This cover encloses the moving column of a hand-lifted evaporator and holds its depth stop; 3,000 a year, wiped with ethanol. Heights count from the tilt axis, depths from the front face, widths from the middle: a carriage plate behind the front takes M4 screws at ±35 mm both ways round a 50 mm bush, a fixed guard 138 mm wide stands inside from 6 to 113 mm deep, a chassis 135 mm wide must come out rearward, and the base's deck comes up to 310 mm below the axis, with the guard's 1.5 mm thick foot lying on it under the front wall. On the right, 38 mm deep, an 8 x 16 mm stop bar slides upright, clamped anywhere from 5 to 160 mm below the axis by an M5 screw against 90 N; a top cap, 95 mm above the axis, takes M3 screws at ±75 mm, 19 and 105 mm deep, a rear sheet 2.9 mm screws at ±72.5 mm, 75 above and 195 below, and a hose guide M3 screws on the left, 38 mm deep, 211 and 241 below.

Almost everything here runs the full height: the walls, the stop bar's guide and the cap's screw ports. That makes it an extrusion in 6063-T6, sawn to 403 mm and then milled.

Without the bar's channel, the section is 158 mm wide and 120 mm deep, with 2.5 mm walls. Its back is open over 138 mm, which lets the 135 mm chassis out with 1.5 mm to spare on each side. A closed channel on the right, 17 x 9 mm inside, guides the bar. A slot 5.4 mm wide and 160 mm long through its outer wall gives the 5 mm screw its 155 mm of travel.

Four round ports on the side walls have 2.5 mm cores and are tapped M3 at the top only. Milling adds a 51 mm hole for the bush, four 4.5 mm holes round it, and the small holes for the rear sheet and hose guide. The foot ends 308 mm below the axis, 2 mm clear of the deck at the lowest point, but only 0.5 mm clear of the guard's foot under the front wall. So the 308 mm may come out short, but not long.

The part in build123d (millimetres):

```python
"""Column cover, drawn where it stands in the evaporator: z counts up from the bench, with the tilt axis at z = 420 and the front face at y = 87."""

from math import radians, tan
from build123d import *

UP = (0, 0, 1)
DOWN = (0, 0, -1)
RIGHT = (1, 0, 0)
FORE = (0, -1, 0)
AFT = (0, 1, 0)
CUT = Mode.SUBTRACT
PITCH = {3: 0.5, 4: 0.7, 5: 0.8, 6: 1}


def slope(length, angle):
    return length * tan(radians(angle))


def grid(xs, ys):
    return [(x, y) for x in xs for y in ys]


def front(y):
    """The upright plane at depth y, facing the user."""
    return Plane.XZ.offset(-y)


def facing(point, way):
    return Plane(origin=point, z_dir=way).location


def hole(at, along, d, depth, **finish):
    """A drilled hole; its finish is tap, ream or countersink."""
    return {"at": tuple(at), "along": tuple(along), "d": d, "depth": depth, **finish}


STROKE = 155
COLUMN_X, COLUMN_FRONT, COLUMN_BACK, COLUMN_FOOT, COLUMN_TOP, BEVEL, SKIN = 79, 87, 207, 112, 515, 12, 2.5
CHANNEL_X = 90.5
BAND_Y = 125
BAND_W = 16
STOP_Z = 415
PORTS = grid((-75, 75), (106, 192))  # screw ports
REAR_SCREWS = grid((-72.5, 72.5), (225, 495))
REAR_OPENING = 69
HOSE_GUIDE_Z, HOSE_GUIDE_SCREWS = 194, (-15, 15)
PLATE_Y = COLUMN_FRONT + SKIN
PIVOT_Z = 420
BUSH_D = 50
COVER_SCREWS = grid((-35, 35), (-35, 35))


def outline(points):
    """A face through points: (x, y, R) rounds that corner, (x, y, xm, ym) arrives by an arc through (xm, ym)."""
    with BuildSketch(mode=Mode.PRIVATE) as sketch:
        with BuildLine():
            for a, b in zip(points, points[1:] + points[:1]):
                ThreePointArc(a[:2], b[2:], b[:2]) if len(b) == 4 else Line(a[:2], b[:2])
        make_face()
        for x, y, radius in (p for p in points if len(p) == 3):
            fillet(sketch.vertices().sort_by_distance((x, y, 0))[0], radius)
    face = sketch.sketch.face()
    return face if face.normal_at().Z > 0 else -face


def rect(x0, x1, y0, y1, *radius):
    return [(x0, y0, *radius), (x1, y0, *radius), (x1, y1, *radius), (x0, y1, *radius)]


def mirrored(half):
    """The right half of an outline, and its mirror image."""
    return half + [(-x, *rest) for x, *rest in reversed(half)]


def posts(points, d, z0, z1, taper=0, plane=Plane.XY, mode=Mode.ADD):
    """Round bosses of diameter d at z0, narrowing by their draft toward z1."""
    h = abs(z1 - z0)
    post = Solid.make_cone(d / 2, d / 2 - slope(h, taper), h) if taper else Solid.make_cylinder(d / 2, h)
    add([facing(plane.from_local_coords((x, y, z0)), plane.z_dir * (z1 - z0)) * post for x, y in points], mode=mode)


def bores(points, d, z0, z1, taper=0, plane=Plane.XY):
    posts(points, d, z0, z1, taper, plane, CUT)


def hole_room(at, along, d, depth, tap=False, ream=False, countersink=0):
    r = d / 2
    profile = [(0, -0.5), (r, -0.5), (r, depth)]
    if countersink:
        profile[1:2] = [(countersink / 2 + 0.5, -0.5), (r, countersink / 2 - r)]
    if tap:
        r -= PITCH[d] / 2
        profile += [(r, depth), (r, depth + 3 * PITCH[d])]
    profile.append((0, profile[-1][1] + 0.6 * r))
    return facing(at, along) * Solid.revolve(Plane.XZ * Face(Wire.make_polygon(profile)), 360, Axis.Z)


def drilled(holes):
    if holes:
        add([hole_room(**h) for h in holes], mode=CUT)


COLUMN_PLAN = mirrored([(COLUMN_X - BEVEL, COLUMN_FRONT, 4), (COLUMN_X, COLUMN_FRONT + BEVEL, 4), (COLUMN_X, COLUMN_BACK, 3)])
CHANNEL_PLAN = rect(COLUMN_X - SKIN, CHANNEL_X, BAND_Y - 11, BAND_Y + 11, 2)
COVER_HOLES = [*[hole((x, COLUMN_FRONT, PIVOT_Z + z), AFT, 4.5, 4) for x, z in COVER_SCREWS],
               *[hole((*p, COLUMN_TOP), DOWN, 3, 9, tap=True) for p in PORTS],
               *[hole((x, COLUMN_BACK, z), FORE, 2.3, 4) for x, z in REAR_SCREWS],
               *[hole((-COLUMN_X, BAND_Y, HOSE_GUIDE_Z + z), RIGHT, 3, 4, tap=True) for z in HOSE_GUIDE_SCREWS]]
SLOT_W = 5.4


def cover_section():
    inner = COLUMN_X - SKIN
    with BuildSketch() as section:
        add([outline(COLUMN_PLAN), outline(CHANNEL_PLAN)])
        add(outline(mirrored([(COLUMN_X - BEVEL - 1, PLATE_Y, 2), (inner, COLUMN_FRONT + BEVEL + 1, 2), (inner, COLUMN_BACK - SKIN, 1),
                              (REAR_OPENING, COLUMN_BACK - SKIN), (REAR_OPENING, COLUMN_BACK + 1)])), mode=CUT)
        add(outline(rect(COLUMN_X, CHANNEL_X - SKIN, BAND_Y - BAND_W / 2 - 0.5, BAND_Y + BAND_W / 2 + 0.5, 0.5)), mode=CUT)
        for x, y in PORTS:
            with Locations((x, y)):
                Circle(3.2)
                Circle(1.25, mode=CUT)
            with Locations((x - 2 * x / abs(x), y)):
                Rectangle(4, 1.3, mode=CUT)
    return section.sketch.face()


with BuildPart() as cover:
    extrude(Pos(0, 0, COLUMN_FOOT) * cover_section(), COLUMN_TOP - COLUMN_FOOT, dir=UP)
    with BuildSketch(Plane.YZ.offset(CHANNEL_X)), Locations((BAND_Y, STOP_Z - STROKE / 2)):
        SlotOverall(STROKE + 5, SLOT_W, rotation=90)
    extrude(amount=-SKIN, mode=CUT)
    bores([(0, PIVOT_Z)], BUSH_D + 1, 0, -SKIN, plane=front(COLUMN_FRONT))
    drilled(COVER_HOLES)

result = cover.part
```
